The rotor of a magnetically levitated pump hangs by a disc between two ring magnets. Your part is that disc. Depths are below the shaft's shoulder, against which a nut clamps it.

- Shaft: seat 17.98 mm, shoulder 24.7 mm across.
- Nut: M16, 30 mm across, tightened from below against the disc's underside.
- Touchdown bearing: its underside is 0.2 mm above the datum. If the rotor is thrown upwards, the disc must stop it there, touching only the inner ring, up to 30 mm diameter.
- Magnets: faces at 5.8 and 11.8 mm, each with a gap of 0.5 mm to the disc. Their poles are rings of 40 to 54 mm and 72 to 90 mm diameter; the 40 mm hole is open.
- A fixed spacer of 84 mm bore surrounds the disc.

It turns at 30,000 rpm and carries 84 N, the rotor's weight, at a field of 0.32 T. Contacts are dry, in vacuum. We need 400 a year.

The disc must conduct flux, survive its own speed and take a dry landing. 42CrMo4 does all three once nitrided to 55 HRC.

Magnet faces 6 mm apart with two gaps of 0.5 mm leave 5 mm of thickness. Flux from the inner pole crosses it at 54 mm diameter, through π × 54 × 5 = 848 mm². That is only about 0.4 T.

At 82 mm across, the disc covers the inner pole and 5 mm of the outer one, which gives both about the same area, and clears the spacer by 1 mm. Its rim moves at 129 m/s, so the stress at the bore is about 0.83 × 7,850 × 129² = 108 MPa, well below yield.

A 30 mm hub rises 6.3 mm from the disc to the shaft's shoulder. Its top is also the landing face, 0.2 mm under the bearing's inner ring. The 18 mm bore fits the seat closely.

It is turned from bar, nitrided all over, then ground to its length of 11.3 mm.

The part in CadQuery (millimetres):

```python
"""Thrust disc, hub upwards. Its underside is at z = 0, so the shaft's shoulder, the brief's datum, is at z = 11.3.

LOWER_BEARING_Z and THRUST_Z are heights over the pump's floor; only their difference counts here.
"""

import cadquery as cq

EDGE = 0.5  # chamfer on turned edges
LOWER_BEARING_Z = 130
TOUCH_AXIAL = 0.2  # play in the touchdown bearings
COLLAR_R = 15
SEAT_R = 9
THRUST_Z, THRUST_T, THRUST_R = 118.5, 5, 41

height = LOWER_BEARING_Z - TOUCH_AXIAL - THRUST_Z

result = (
    cq.Workplane("XY")
    .circle(THRUST_R)
    .extrude(THRUST_T)
    .edges("%CIRCLE")
    .chamfer(EDGE)
    .faces(">Z")
    .workplane()
    .circle(COLLAR_R)
    .extrude(height - THRUST_T)
    .faces(">Z")
    .edges()
    .chamfer(EDGE)
    .faces(">Z")
    .workplane()
    .hole(2 * SEAT_R)
    .edges(cq.selectors.RadiusNthSelector(0))
    .chamfer(EDGE)
)
```
